- Closes the outer side of a pinion with a reduction stage inside. It carries one end of the pinion and of the stage's shaft, and keeps the stage's disc from turning.
- Datum: the pinion's outer face on its axis, z outward (mm).
- Pinion: bore 30, 1.5 deep.
- Disc: z -5.0 to -1.5, with six 3.9 holes on a 9.5 radius. It orbits at 0.18 and must be held against 1.46 N m.
- Shaft bearing: 4 x 9 x 2.5, from z -1.3 to 1.2, up to 190 N.
- The hub beyond the disc has six 3.5 sockets on the same radius, z -5.1 to -6.6. Two opposite ones pass M2 screws from the hub's side.
- Free room outward: 4.
- Slow, greased, in dry air. Four per press, 80 a year.

The disc's holes and its orbit allow studs of at most 3.9 - 0.36 = 3.54. I mill six of 3.45 in one piece with the cover, from 7075 bar, so there are no loose pins to fit. They are 5.2 long and reach the bottom of the hub's sockets.

With the usual uneven sharing the worst stud takes 4 × 1460/(6 × 9.5) = 102 N. Even as a cantilever, and with an M2 thread inside, it sees about 55 MPa. Two opposite studs are tapped for the hub's screws.

The disc-shaped part is 29.92 across and 1.4 thick, and the pinion runs on its hard-anodised rim. The bearing is thicker than that, so a boss 15.5 across and 1.9 high covers it. Behind the bearing the floor is relieved by 0.2, so the inner ring turns free. The seat lies true to the rim within 0.015. I have the seat and the studs with their threads masked for the anodising, and ask the hub's designer to have its six sockets masked too. Anodising takes 0.05 of the play between two coated parts, which is all that the studs have in their sockets, and it would make the seat too tight for the bearing. The studs so run bare in the disc's holes, slowly and in grease.

The model, in CadQuery:

```python
"""Pinion cover. The outer bearing of pinion and eccentric, with the pinion's face at z = 0; its studs keep the cycloid disc from turning."""

import math
import cadquery as cq

M2_CORE = 1.6
LEAD_IN = 0.3
FACE_W = 6
RACK_Y = 47.5
MOTOR_Y = 34
SIDE_D = 30  # the seam on both faces of the pinion
SIDE_PLAY = 0.1  # a side, of disc and pinion between hub and cover
RIM_D = SIDE_D - 0.08  # hub and cover, on which the pinion runs; hard anodising leaves 0.03 of the play
PINION_AT = RACK_Y - FACE_W / 2 - MOTOR_Y
PINION_TOP = PINION_AT + FACE_W
CAM_BEARING = (6, 13, 3.5)  # 686, open: 440 N static; carries 220 N at the press's hardest pocket, 330 N with the motor stalled
COVER_BEARING = (4, 9, 2.5)  # 684, open: 227 N static; carries 125 N at the press's hardest pocket, 190 N with the motor stalled
BEARING_FIT = 0.005
DISC_T = CAM_BEARING[2]
DISC_AT = PINION_AT + 1
COVER_BEARING_AT = DISC_AT + DISC_T + 2 * SIDE_PLAY
COVER_T = PINION_TOP - DISC_AT - DISC_T - SIDE_PLAY
COVER_BOSS = (15.5, 1.9)
COVER_RELIEF = (7.2, 0.2)
STUD_COUNT = 6
STUD_D = 3.45
STUD_CIRCLE_R = 9.5
STUD_SOCKET = 1.5
STUD_L = DISC_T + 2 * SIDE_PLAY + STUD_SOCKET
STUD_TAP_DEPTH = 4.6
STUD_DRILL_DEPTH = 5.2


def polar(radius, degrees):
    return radius * math.cos(math.radians(degrees)), radius * math.sin(math.radians(degrees))


STUDS = [polar(STUD_CIRCLE_R, 90 + 360 * k / STUD_COUNT) for k in range(STUD_COUNT)]
SCREWED_STUDS = STUDS[::STUD_COUNT // 2]


def turned(profile):
    """The solid of a (radius, height) outline about Z."""
    return cq.Workplane("XZ").polyline(profile).close().revolve(360, (0, 0, 0), (0, 1, 0))


def cover_bore():
    seat, relief = (COVER_BEARING[1] - BEARING_FIT) / 2, COVER_RELIEF[0] / 2
    floor = COVER_BEARING_AT + COVER_BEARING[2] - PINION_TOP
    return [(0, -COVER_T), (seat + LEAD_IN, -COVER_T), (seat, LEAD_IN - COVER_T), (seat, floor), (relief, floor), (relief, floor + COVER_RELIEF[1]), (0, floor + COVER_RELIEF[1])]


stud_ends = cq.Workplane("XY", origin=(0, 0, -COVER_T - STUD_L))

# Hard-anodised, with the bearing's seat and the studs with their threads masked
cover = (
    cq.Workplane("XY")
    .circle(RIM_D / 2)
    .extrude(-COVER_T)
    .union(cq.Workplane("XY").circle(COVER_BOSS[0] / 2).extrude(COVER_BOSS[1]))
    .cut(turned(cover_bore()))
    .union(stud_ends.pushPoints(STUDS).circle(STUD_D / 2).extrude(STUD_L))
    .copyWorkplane(stud_ends)
    .pushPoints(SCREWED_STUDS)
    .circle(2 / 2)
    .cutBlind(STUD_TAP_DEPTH)  # M2
    .pushPoints(SCREWED_STUDS)
    .circle(M2_CORE / 2)
    .cutBlind(STUD_DRILL_DEPTH)
)

result = cover
```
